- Holds the fixed end of a hoist's load chain in its anchor block.
- Datum: the chain's middle plane.
- Anchor: solid from −20 to +20 mm, except for a 10 mm slot in the middle for the link. Cross hole 9.7 mm.
- Link: 8 mm wire, at least 9.6 mm wide inside.
- The housing round the anchor has a clear 10.5 mm hole from −50 to +29 mm, blind at the far end.
- The pin goes in from the −50 side, through an M12 thread 15 mm long. A screw then closes that thread, with its tip at −51.5 mm.
- Load: 9.9 kN in service, 14.2 kN when the overload device slips; steady pull, no turning.
- It must come out again when the chain is changed, with access only from the screw's side.
- One a hoist, 3,000 hoists.

The link sets the diameter: 9.5 mm enters the narrowest one, and passes the M12 thread's core as well. At 80 mm long the pin fills the space between the hole's floor and the closing screw, with 0.5 mm to spare, so it can't leave the anchor.

With the pull taken at the middle of the 10 mm slot, bending is 14,200 × 10 / 4 / 84 mm³ = 420 MPa at slip. Structural steel would yield, so I use 42CrMo4, quenched and tempered to 38 HRC.

The pin stays plain where the link bears, with no thread or groove to start a crack. The only thread is an M5, 8 mm deep, in the end that faces the screw, for a puller. It is turned from bright bar, with 0.8 mm chamfers to find the holes, and ground after hardening.

CAD program (build123d, mm):

```python
"""Chain pin. Z starts at the end with the puller thread, which lies at -51 mm from the chain's middle plane."""

from collections import namedtuple
from math import radians, tan
from build123d import *

CHAIN_PIN_D = 9.5
CHAIN_PIN_L = 80
CUT = Mode.SUBTRACT
ORIGIN = [(0, 0)]


def outline(*corners):
    """A polygon from corners (x, y), (x, y, radius) or (x, y, -chamfer)."""
    if sum(a[0] * b[1] - a[1] * b[0] for a, b in zip(corners, corners[1:] + corners[:1])) < 0:
        corners = corners[::-1]
    with BuildSketch() as shape:
        Polygon(*[c[:2] for c in corners], align=None)
        for x, y, size in (c for c in corners if len(c) == 3):
            (fillet if size > 0 else chamfer)(shape.vertices().sort_by_distance((x, y, 0))[0], abs(size))
    return shape.sketch


def turned(*corners, mode=Mode.ADD):
    """Revolves an outline of (radius, z) about Z."""
    revolve(Plane.XZ * outline(*corners), Axis.Z, mode=mode)


def stud(d, start, end, edge):
    """The section of a pin with chamfered ends."""
    return [(0, start), (d / 2, start, -edge), (d / 2, end, -edge), (0, end)]


Holes = namedtuple("Holes", "kind d start end at on through pitch", defaults=(ORIGIN, Plane.XY, False, None))
COARSE = {3: 0.5, 4: 0.7, 5: 0.8, 6: 1, 8: 1.25, 10: 1.5, 12: 1.75}
DRILL_POINT = 140
LEAD_IN = 0.5


def drilled(holes):
    """Diameter and depth of the drill that makes these holes, or goes before their tap or reamer."""
    depth = abs(holes.end - holes.start)
    if holes.kind == "tap":
        pitch = holes.pitch or COARSE[holes.d]
        return round(holes.d - pitch, 1), depth + 2 * pitch
    return (round(holes.d - 0.3, 1), depth + 1) if holes.kind == "ream" else (holes.d, depth)


def machined(table):
    """Cuts sets of holes: fits get a 30 degree lead-in, blind drilled ones end in the drill's point."""
    cutters = []
    for holes in table.values():
        r, depth = holes.d / 2, abs(holes.end - holes.start)
        side = [(r + LEAD_IN, 0), (r, LEAD_IN * tan(radians(60))), (r, depth)] if holes.kind in ("ream", "seat") else [(r, 0), (r, depth)]
        if holes.kind in ("drill", "tap", "ream") and not holes.through:
            d, deep = drilled(holes)
            side += [(d / 2, depth), (d / 2, deep)] * (deep > depth)
            depth = deep + d / 2 / tan(radians(DRILL_POINT / 2))
        inward = 1 if holes.end > holes.start else -1
        hole = Solid.revolve(Plane.XZ * outline(*[(x, holes.start + inward * z) for x, z in ((0, 0), *side, (0, depth))]).face(), 360, Axis.Z)
        cutters += [holes.on.location * Pos(*spot) * hole for spot in holes.at]
    add(cutters, mode=CUT)


CHAIN_PIN, CHAIN_PIN_HOLES = stud(CHAIN_PIN_D, 0, CHAIN_PIN_L, 0.8), {"puller thread": Holes("tap", 5, 0, 8)}

with BuildPart() as part:  # plain where it carries the chain's dead end
    turned(*CHAIN_PIN)
    machined(CHAIN_PIN_HOLES)

result = part.part
```
